This removable stop ends the turn of a pneumatic swivel unit at 90°. It goes on the front face of the turning plate, which is 6 mm high and lies 12 mm from the swivel axis. Its datum is an M2.5 thread at the face's mid-height, with a reamed 2.53 mm hole 4 mm to each side. The stop must meet the end of a fixed M3 adjusting screw, whose axis lies 7 mm below the datum and 4.5 mm in front of the face; contact is 2.5 mm to one side of the centre line. Below the plate, the housing's neck and its blend reach up to 0.9 mm in front of the plane of the face, and the housing's top is 11 mm below the datum. The blow is up to 1.1 kN, always from the same side. 800 a year.

The shape is a T: a head 12 mm wide on the plate's face, and a leg 5 mm wide that hangs down past the screw and ends 10.4 mm below the datum, 0.6 mm clear of the housing. The leg is set back 1.3 mm from the seat face to pass the neck.

With 7 mm of thickness, 5.7 mm remain in the leg. The blow acts 4 mm below the plate, so it bends the leg with 1,100 × 4 / 24 = 183 MPa.

One countersunk M2.5 screw holds the stop, but shouldn't take the blow. Two hardened 2.5 mm dowels, pressed 4 mm deep into the stop, slip into the plate's holes. Their play doesn't matter, since the blow always comes from one side and the adjusting screw trims it out.

I mill it from 16MnCr5 and case-harden only the leg, against the screw's end. The head is masked from the carbon, since only 0.76 mm of wall stands outside each dowel, and a hard wall could crack as the pin is pressed in. The dowel holes are reamed after hardening.

The part in FreeCAD (millimetres):

```python
"""Quarter stop. Ends the swivel at 90 degrees; it is taken off for 180. Its two dowels are struck from one side only, so their play is trimmed out. Its leg is set back from the neck. The origin is the datum on the plate's face; Y points up that face, and Z out of it."""

import math
import FreeCAD as App
import Part
from FreeCAD import Vector

PLAY = 0.04  # of a running or slip fit; it comes off the shaft
TIGHT = 0.02  # the stop's dowel holes are reamed so much under, to hold the pins
DRILL_POINT = 140
CLEARANCE = {2.5: 2.9, 3: 3.4}  # ISO 273
DOWEL, DOWEL_IN = 2.5, 4
PLATE_H = 6
STOP_T, STOP_LEG_W, STOP_LEG_L, STOP_BLEND = 7, 5, 7.4, 1.6
QUARTER_STOP_W = 12
QUARTER_STOP_R = 2.5
PEG_X = 4
PEG_LEAD = 0.2  # the quarter stop's two pegs are hardened dowels, pressed into it
QUARTER_RELIEF, RELIEF_R = 1.3, 1  # clears the neck over the whole trim
STOP_SCREW = 2.5
SLOTTED_HEAD_D = 4.7
SLOTTED_RIM = 0.4
SIDES = (1, -1)


def reamed(d, depth):
    """The steps of a blind reamed hole."""
    return (d, depth), (round(d - 0.2, 1), depth + 0.6)


def prism(corners, height):
    """A prism through the corners (x, y); a third number rounds that corner."""
    points = [Vector(x, y, 0) for x, y, *radius in corners]
    solid = Part.Face(Part.makePolygon(points + points[:1])).extrude(Vector(0, 0, height))
    for x, y, *radius in corners:
        if radius:
            middle = Vector(x, y, height / 2)
            edges = [e for e in solid.Edges if e.CenterOfMass.distanceToPoint(middle) < 1e-4]
            solid = solid.makeFillet(radius[0], edges)
    return solid


def drilled(steps, lead=0):
    """A stepped hole up from the origin: (diameter, depth) of each step."""
    parts = [Part.makeCylinder(d / 2, depth) for d, depth in steps]
    if lead:
        r = steps[0][0] / 2
        parts.append(Part.makeCone(r + lead, r, lead))
    d, depth = steps[-1]
    tip = d / 2 / math.tan(math.radians(DRILL_POINT / 2))
    parts.append(Part.makeCone(d / 2, 0, tip, Vector(0, 0, depth)))
    return parts[0].multiFuse(parts[1:]).removeSplitter()


DOWEL_TIGHT = reamed(DOWEL - TIGHT, DOWEL_IN)


def stop_corners(width, radius):
    """A stop's T, about its screw."""
    half = [(STOP_LEG_W / 2, -PLATE_H / 2 - STOP_LEG_L), (STOP_LEG_W / 2, -PLATE_H / 2 - PLAY, STOP_BLEND), (width / 2, -PLATE_H / 2 - PLAY), (width / 2, PLATE_H / 2 - PLAY, radius)]
    return half + [(-x, *rest) for x, *rest in reversed(half)]


QUARTER_STOP_CORNERS = stop_corners(QUARTER_STOP_W, QUARTER_STOP_R)
STOP_SINK_D = SLOTTED_HEAD_D + 2 * SLOTTED_RIM
PEGS = [(side * PEG_X, 0) for side in SIDES]


stop = prism(QUARTER_STOP_CORNERS, STOP_T)

relief = Part.makeBox(
    2 * QUARTER_STOP_W, 2 * STOP_LEG_L, 2 * QUARTER_RELIEF,
    Vector(-QUARTER_STOP_W, -PLATE_H / 2 - PLAY - 2 * STOP_LEG_L, -QUARTER_RELIEF),
)
relief = relief.makeFillet(RELIEF_R, [e for e in relief.Edges if e.BoundBox.XLength > QUARTER_STOP_W])
stop = stop.cut(relief).removeSplitter()

screw_r, sink_r = CLEARANCE[STOP_SCREW] / 2, STOP_SINK_D / 2
sink = sink_r - screw_r  # a 90 degree countersink
stop = stop.cut(Part.makeCylinder(screw_r, STOP_T + 2, Vector(0, 0, -1)))
stop = stop.cut(Part.makeCone(screw_r, sink_r, sink, Vector(0, 0, STOP_T - sink)))

for x, y in PEGS:
    stop = stop.cut(drilled(DOWEL_TIGHT, lead=PEG_LEAD).translated(Vector(x, y, 0)))

result = stop.removeSplitter()
Part.show(result)
```
